Inside a robot's forearm, a long drive shaft has to meet a short stub that comes in with the wrist, out of the fitter's sight. Please design the sleeve that joins them. It stays on the long shaft when the wrist is drawn off.

Measure from the long shaft's end, + toward the wrist. Both shafts carry the same involute spline: 22 teeth, module 0.5, 20°, 12 mm over the tips. On the long shaft it lies from -16 to 0, with a 9.5 mm neck behind it to -23. The stub's tip starts at +1 with a diameter of 9 mm and reaches 12 at +4; its full spline runs to +19, followed by a 9.5 mm neck to +26.

A tube of 28 mm bore turns around the sleeve at a different speed. The sleeve carries 34 N m at peak, reversing, at up to 3,300 rpm. 1,000 a year.

The fitter can't see the stub arrive, so the sleeve has to find it. Its last 4 mm open into a funnel 18 mm wide, which catches the 9 mm tip when it is up to 4.5 mm off centre.

The sleeve runs from -17 to +23 and covers both splines fully. The spline is broached right through, because a broach needs a clear way out. The stub's teeth bear over 15 mm, at about 25 MPa under 34 N m. That is low enough for 42CrMo4 bar bought quenched and tempered, so nothing is hardened after broaching and the spline keeps its shape.

The outside is 22 mm, which leaves 4.9 mm of wall over the grooves and 3 mm of air to the tube. Retaining compound holds the sleeve on the long shaft. The stub slides, with 1 mm between the shaft ends for float, and its teeth are packed with molybdenum paste.

The model, in build123d:

```python
"""T coupling. z runs toward the wrist, and the long shaft's end lies at z = 932."""

import math
from typing import NamedTuple
from build123d import *

UP = (0, 0, 1)
LEAD_IN = 0.5  # chamfer on seats, spigots and shaft ends
PILOT = 0.02


def polar(radius, angle):
    return radius * math.cos(math.radians(angle)), radius * math.sin(math.radians(angle))


class Round(NamedTuple):
    """A turned shape along z. Steps are (diameter, from, to); a fourth number is the diameter at the far end of a cone."""
    outside: list
    inside: list = []


class Spline(NamedTuple):
    """A flank-fit involute spline. It has the 20 degree teeth of the gear hob, not the 30 degrees of ISO 4156"""
    module: float
    teeth: int

    def major(self):
        return self.module * (self.teeth + 2)

    def bore(self):
        return self.module * (self.teeth - 1)

    def flank(self, hub=False):
        """(radius, half angle) from root to tip of a tooth of the shaft, or of the broach, which is wider by the play."""
        return flank(self.module, self.teeth, -PILOT, 0.6, 1.2) if hub else flank(self.module, self.teeth, 0)


T_SPLINE = Spline(0.5, 22)
T_COUPLING = Round([(22, 915, 955)], [(T_SPLINE.bore(), 915, 951), (T_SPLINE.bore(), 951, 955, 18)])


def corners(points):
    """Each corner of an outline [(u, v[, radius])] as (start, middle, end, centre) of its arc; a sharp one has no centre."""
    found = []
    for before, corner, after in zip([points[-1], *points], points, [*points[1:], points[0]]):
        p = Vector(*corner[:2])
        if len(corner) == 2:
            found.append((p, p, p, None))
            continue
        a, b = (Vector(*before[:2]) - p).normalized(), (Vector(*after[:2]) - p).normalized()
        half, inward = math.acos(a.dot(b)) / 2, (a + b).normalized()
        run, centre = corner[2] / math.tan(half), p + inward * (corner[2] / math.sin(half))
        found.append((p + a * run, centre - inward * corner[2], p + b * run, centre))
    return found


def outline(points):
    arcs, edges = corners(points), []
    for (start, middle, end, centre), following in zip(arcs, [*arcs[1:], arcs[0]]):
        if centre is not None:
            edges.append(Edge.make_three_point_arc(start, middle, end))
        if (following[0] - end).length > 1e-6:
            edges.append(Edge.make_line(end, following[0]))
    return Face(Wire(edges))


def revolved(profile, place=Pos(), mode=Mode.ADD, arc=360):
    """Revolves a half section [(radius, z[, corner radius])] about the z of a place."""
    add(place * Solid.revolve(Plane.XZ * outline(profile), arc, Axis.Z), mode=mode)


def contour(steps, sign, ends=(True, True)):
    """The (radius, z) points of a turned outside (sign 1) or bore (-1), with a lead-in on each square outer corner."""
    points = []
    for k, (d, z0, z1, *cone) in enumerate(steps):
        if cone:
            points += [(d / 2, z0), (cone[0] / 2, z1)]
            continue
        before = steps[k - 1][-1 if len(steps[k - 1]) > 3 else 0] if k else None
        after = steps[k + 1][0] if k + 1 < len(steps) else None
        for other, z, way, free in ((before, z0, 1, ends[0]), (after, z1, -1, ends[1])):
            proud = free if other is None else sign * (d - other) >= 3.8 * LEAD_IN
            points += [(d / 2 - sign * LEAD_IN, z), (d / 2, z + way * LEAD_IN)][::way] if proud else [(d / 2, z)]
    return [p for k, p in enumerate(points) if not k or p != points[k - 1]]


def bore_contour(shape):
    return contour(shape.inside, -1, (shape.inside[0][1] == shape.outside[0][1], shape.inside[-1][2] == shape.outside[-1][2]))


def turned(shape, place=Pos()):
    skin = contour(shape.outside, 1)
    revolved([(0, skin[0][1]), *skin, (0, skin[-1][1])], place)
    if shape.inside:
        bore = bore_contour(shape)
        revolved([(0, bore[0][1]), *bore, (0, bore[-1][1])], place, Mode.SUBTRACT)


def flank(module, teeth, backlash, dedendum=1.25, addendum=1):
    """(radius, half angle of the tooth) from root to tip of a 20 degree involute."""
    pitch, pressure = module * teeth / 2, math.radians(20)
    base, root, tip = pitch * math.cos(pressure), pitch - dedendum * module, pitch + addendum * module
    start = max(base, root)

    def half(r):
        roll = math.acos(min(base / r, 1))
        return math.degrees((math.pi * module - 2 * backlash) / (4 * pitch) + math.tan(pressure) - pressure - math.tan(roll) + roll)
    return [(r, half(r)) for r in ([root] if root < base else []) + [start, 0.55 * start + 0.45 * tip, tip]]


def toothed(side, teeth):
    edges = []
    for k in range(teeth):
        rising, falling = ([polar(r, k * 360 / teeth + s * a) for r, a in side] for s in (-1, 1))
        for points in (rising, falling):
            edges += [Edge.make_line(*points[:2])] if len(side) > 3 else []
            edges.append(Edge.make_three_point_arc(*points[-3:]))
        edges += [Edge.make_line(rising[-1], falling[-1]), Edge.make_line(falling[0], polar(side[0][0], (k + 1) * 360 / teeth - side[0][1]))]
    return Face(Wire(edges))


shape = T_COUPLING
spline = T_SPLINE

_, start, end = shape.outside[0]
with BuildPart() as sleeve:
    turned(shape)
    extrude(Plane.XY.offset(start) * toothed(spline.flank(hub=True), spline.teeth), end - start, dir=UP, mode=Mode.SUBTRACT)

result = sleeve.part
```
